The robot's mast needs a lid. Nobody should be able to leave a cup on it, and spills should run off to the back.

Datum: the mast's top edge and its flat front face. The mast there is 288 wide and 280 deep, with bevelled front corners and an arched back; the lid should carry on that outline. Two antennas inside reach 68 mm above the edge, 70 behind the front and 55 either side of the middle. They must work through the lid.

A ceiling camera looks out through the top, 145 behind the front, by a 20 mm round window mount. On the left, a camera's neck, 74 mm across, is centred 7 mm below the edge and 131 behind the front.

The mast's wall has M4 screw holes 10 mm below its edge: front, back and both sides.

Electrics lie below. 100 a year.

Metal would shut the antennas in, so the cap is vacuum formed from 6 mm white ABS, in a flame-retardant grade. Its surface is about 2.2 times the area of its outline, so the sheet thins to about 2.7 mm on average, close to the 3 mm drawn.

The roof falls 27° toward the back. A cup slides off unless its friction is above tan 27° = 0.51, and spills run the right way. Over the mast's depth this slope brings the crest to about 147 mm above the edge, well clear of the antennas.

If the skirt ended 0.6 mm above the mast's edge, with nothing between, a spill that runs down the back could creep through the gap to the electrics. So it ends 2 mm above the edge, and a 3 x 3 mm closed-cell foam strip fills the gap. The strip is stuck on the edge, from one side of the camera's notch round to the other. It is squeezed by a third, so the cap is pressed down while its screws are tightened.

The skirt follows the mast's outline and leans in 3°, so the cap lifts off its tool. The crest and side edges are rounded at 33 and 31 mm, so that the sheet thins less there, and the low rear edge at 7 mm.

A 77 mm notch clears the camera's neck, and a 20.5 mm hole square to the roof takes the window mount. The cap has no screw holes. Metal tabs bonded inside the skirt reach down behind the mast's wall and take its screws.

The part in FreeCAD (millimetres):

```python
"""Cap. The mast's top edge lies at z = 1400 and its front face at y = 85; x = 0 is its middle, and left is -x."""

import math
import FreeCAD as App
import Part
from FreeCAD import Vector

WALL, SEAM = 3, 0.3  # wall of the covers, and half the gap between two of them
MAST_HALF, MAST_BACK, MAST_BACK_R, MAST_CORNER_R = 144, -195, 240, 18
EAVE_Z, ROOF_SLOPE, ROOF_EDGE_R, CREST_R, EAVE_R, CAP_SEAM_Z = 1425, 27, 31, 33, 7, 1400
EYE_Y = -60
CAMERA_Z = 557
LEVEL_PITCH = 418
MAST_FRONT = 85
MAST_BEVEL = 32
MAST_SEAM_Y = -46
MAST_DRAFT, CAP_DRAFT = 3, 3  # the flanks and the cap lean in from their seams
CAP_GAP = 2  # from the mast's edge up to the skirt; a 3 mm foam strip fills it, squeezed by a third
EYE_HOLE = 20.5
POD_NOTCH_D = 77
CAMERA_ZS = [CAMERA_Z + k * LEVEL_PITCH for k in range(3)]
X = Vector(1, 0, 0)


def sin(angle):
    return math.sin(math.radians(angle))


def cos(angle):
    return math.cos(math.radians(angle))


def tan(angle):
    return math.tan(math.radians(angle))


def mast_half_width(y):
    return MAST_HALF - abs(y - MAST_SEAM_Y) * tan(MAST_DRAFT)


def roof_z(y):
    return EAVE_Z + (y - MAST_BACK) * tan(ROOF_SLOPE)


EYE = Vector(0, EYE_Y, roof_z(EYE_Y))


def mast_section(z, inset=0):
    """An arched back, two flanks and a flat front between bevels."""
    knee = MAST_FRONT - MAST_BEVEL

    # outward normals of the right side, from back to front
    rear = Vector(cos(MAST_DRAFT), -sin(MAST_DRAFT), 0)
    flank = Vector(cos(MAST_DRAFT), sin(MAST_DRAFT), 0)
    bevel = Vector(cos(45), sin(45), 0)
    front = Vector(0, 1, 0)

    # the back corner's centre lies one corner radius inside both the flank and the arch
    arch_centre = Vector(0, MAST_BACK + MAST_BACK_R, z)
    reach = MAST_BACK_R - MAST_CORNER_R
    across = (Vector(MAST_HALF, MAST_SEAM_Y, z) - arch_centre).dot(rear) - MAST_CORNER_R
    along = math.sqrt(reach**2 - across**2)
    arch = (rear * across + Vector(-sin(MAST_DRAFT), -cos(MAST_DRAFT), 0) * along) * (1 / reach)

    def rounded(centre, a, b):
        r = MAST_CORNER_R - inset
        return [centre + a * r, centre + (a + b).normalize() * r, centre + b * r]

    def corner(x, y, a, b):
        return rounded(Vector(x, y, z) - (a + b) * (MAST_CORNER_R / (1 + a.dot(b))), a, b)

    right = [
        rounded(arch_centre + arch * reach, arch, rear),
        [Vector(MAST_HALF - inset / cos(MAST_DRAFT), MAST_SEAM_Y, z)],
        corner(mast_half_width(knee), knee, flank, bevel),
        corner(mast_half_width(knee) - MAST_BEVEL, MAST_FRONT, bevel, front),
    ]
    left = [[Vector(-p.x, p.y, p.z) for p in points[::-1]] for points in right[::-1]]
    path = right + left

    edges = []
    for i, points in enumerate(path):
        if len(points) == 3:
            edges.append(Part.Arc(*points).toShape())
        if i + 1 < len(path):
            edges.append(Part.LineSegment(points[-1], path[i + 1][0]).toShape())
    edges.append(Part.Arc(path[-1][-1], Vector(0, MAST_BACK + inset, z), path[0][0]).toShape())
    return Part.Wire(edges)


def under_roof(inset=0):
    back, front, half, low = MAST_BACK - 20, MAST_FRONT + 0.5 - inset, MAST_HALF + 0.5 - inset, EAVE_Z - 100
    drop = inset / cos(ROOF_SLOPE)
    r = CREST_R - inset
    crest_y = front - r
    crest_z = roof_z(crest_y) - drop - r / cos(ROOF_SLOPE)

    def on_crest(angle):
        return Vector(-half, crest_y + r * cos(angle), crest_z + r * sin(angle))

    crest = Part.Arc(on_crest(0), on_crest((90 + ROOF_SLOPE) / 2), on_crest(90 + ROOF_SLOPE)).toShape()
    sides = Part.makePolygon([
        on_crest(90 + ROOF_SLOPE),
        Vector(-half, back, roof_z(back) - drop),
        Vector(-half, back, low),
        Vector(-half, front, low),
        on_crest(0),
    ])
    room = Part.Face(Part.Wire([crest] + sides.Edges)).extrude(X * (2 * half))
    edges = [
        e for e in room.Edges
        if abs(e.CenterOfMass.x) > half - 1 and e.CenterOfMass.z > low + 1 and e.CenterOfMass.y > back + 1
    ]
    return room.makeFillet(ROOF_EDGE_R - inset, edges)


def cap_body(inset=0):
    """The cap as a solid, less the inset all round."""
    low = CAP_SEAM_Z + 2 * SEAM
    top = roof_z(MAST_FRONT)
    # the skirt leans in from the seam
    skirt = Part.makeLoft(
        [mast_section(low, inset), mast_section(top, inset + (top - low) * tan(CAP_DRAFT))], True, True
    )
    body = skirt.common(under_roof(inset)).Solids[0]
    # the eave runs along the upper edges of the skirt's faces
    walls = [f for f in body.Faces if min(v.Z for v in f.Vertexes) < low + 0.1]
    eave = [e for f in walls for e in f.Edges if min(v.Z for v in e.Vertexes) > low + 1]
    return body.makeFillet(EAVE_R - inset, eave)


cap = cap_body().cut(cap_body(WALL))

# the skirt is trimmed to make room for the foam strip
cap = cap.cut(Part.makeBox(400, 400, 100, Vector(-200, -250, CAP_SEAM_Z + CAP_GAP - 100)))

eye_hole = Part.makeCylinder(EYE_HOLE / 2, 2 * WALL, EYE, Vector(0, sin(ROOF_SLOPE), -cos(ROOF_SLOPE)))
pod_notch = Part.makeCylinder(POD_NOTCH_D / 2, 4 * WALL, Vector(-MAST_HALF, MAST_SEAM_Y, CAMERA_ZS[-1]), X)
cap = cap.cut(eye_hole).cut(pod_notch)

result = cap
Part.show(result)
```
